This gear sits on the motor that swings a robot arm about its waist, and drives a larger wheel. Distances run from the motor's flange.

- Motor shaft: 19 mm, with a collar at 4 mm, its end at 40 mm, a 6 mm wide key and an M6 thread in the end.
- Wheel: module 2, 63 teeth, 20° pressure angle, face from 28 to 46 mm, 82 mm between axes.
- Room: a 48 mm pocket, 57 mm deep, screw included.
- Torque: 24 N m at the peak, reversing, at up to 3850 rpm in grease.
- Several machined faces set the axis distance, so the mesh must not bind when they add up badly. A further 35.75:1 follows; the arm may show 0.5 arcmin of play from this mesh.
- 200 a year.

An 82 mm axis distance at module 2 leaves 19 teeth. At the peak they carry 24 / 0.019 = 1.26 kN, about 113 MPa at the root over 18 mm of face. Reversing load at motor speed also wears the flanks, so the gear is 16MnCr5, hobbed and case-hardened, then ground in the bore.

The teeth stand from 27 to 46 mm, at the far end of a hub that rests on the shaft's collar. The hub is 31 mm across, under the 33 mm root circle, so the hob runs out freely. The keyway leaves at least 3.8 mm of metal under the teeth.

Each tooth is cut 0.12 mm thin to absorb the spread in axis distance. With the wheel's own 0.02 mm, play at the arm is 0.14 / 63 / 35.75 rad, or 0.2 arcmin.

The model, in FreeCAD:

```python
"""J1 pinion."""

import math
import FreeCAD as App
import Part
from FreeCAD import Vector

Z = Vector(0, 0, 1)
LEAD = 0.5  # lead-in chamfer of bores and spigots
KEY = {19: (6, 6, 2.8)}  # DIN 6885: width, height, depth in the hub


def polar(r, angle, level):
    return Vector(r * math.cos(math.radians(angle)), r * math.sin(math.radians(angle)), level)


PRESSURE_ANGLE = 20


def pitch_radius(module, teeth):
    return module * teeth / 2


def tip_radius(module, teeth):
    return pitch_radius(module, teeth) + module


def flank(module, teeth, thin):
    """One involute flank from root to tip, as radius and angle from the tooth's middle."""
    involute = lambda a: math.tan(a) - a
    pitch = pitch_radius(module, teeth)
    base = pitch * math.cos(math.radians(PRESSURE_ANGLE))
    half = (math.pi * module / 2 - thin) / (2 * pitch) + involute(math.radians(PRESSURE_ANGLE))
    root = pitch - 1.25 * module
    return [(r, math.degrees(half - involute(math.acos(min(base / r, 1)))))
            for r in (root, max(base, root), pitch, tip_radius(module, teeth))]


def toothed(module, teeth, thin, level):
    """A spur gear's outline, with a tooth on +x."""
    root, start, pitch, tip = flank(module, teeth, thin)
    edges = []
    for k in range(teeth):
        def at(point, side, step=0):
            return polar(point[0], 360 * (k + step) / teeth + side * point[1], level)

        if start != root:
            edges.append(Part.LineSegment(at(root, -1), at(start, -1)).toShape())
        edges.append(Part.Arc(at(start, -1), at(pitch, -1), at(tip, -1)).toShape())
        edges.append(Part.Arc(at(tip, -1), at(tip, 0), at(tip, 1)).toShape())
        edges.append(Part.Arc(at(tip, 1), at(pitch, 1), at(start, 1)).toShape())
        if start != root:
            edges.append(Part.LineSegment(at(start, 1), at(root, 1)).toShape())
        edges.append(Part.Arc(at(root, 1), at(root, 0, 0.5), at(root, -1, 1)).toShape())
    return Part.Face(Part.Wire(edges))


MOTOR_COLLAR = 4
J1_PINION = (2, 19, 0.12)  # module, number of teeth, thinning
bore, hub = 19, 31
start, teeth, end = MOTOR_COLLAR, 27, 46  # levels
r = bore / 2
BREAK = 0.3  # chamfer of the bore

# Hub and teeth
gear = toothed(*J1_PINION, teeth).extrude(Z * (end - teeth))
gear = gear.multiFuse([
    Part.makeCone(hub / 2 - LEAD, hub / 2, LEAD, Vector(0, 0, start)),
    Part.makeCylinder(hub / 2, teeth - start - LEAD, Vector(0, 0, start + LEAD)),
]).removeSplitter()

# Bore, chamfered at both ends
gear = gear.cut(Part.makeCylinder(r, end - start, Vector(0, 0, start)))
gear = gear.cut(Part.makeCone(r + BREAK, r, BREAK, Vector(0, 0, start)))
gear = gear.cut(Part.makeCone(r, r + BREAK, BREAK, Vector(0, 0, end - BREAK)))

# Keyway
width, _, depth = KEY[bore]
gear = gear.cut(Part.makeBox(r + depth, width, end - start, Vector(0, -width / 2, start)))

result = gear.removeSplitter()
Part.show(result)
```
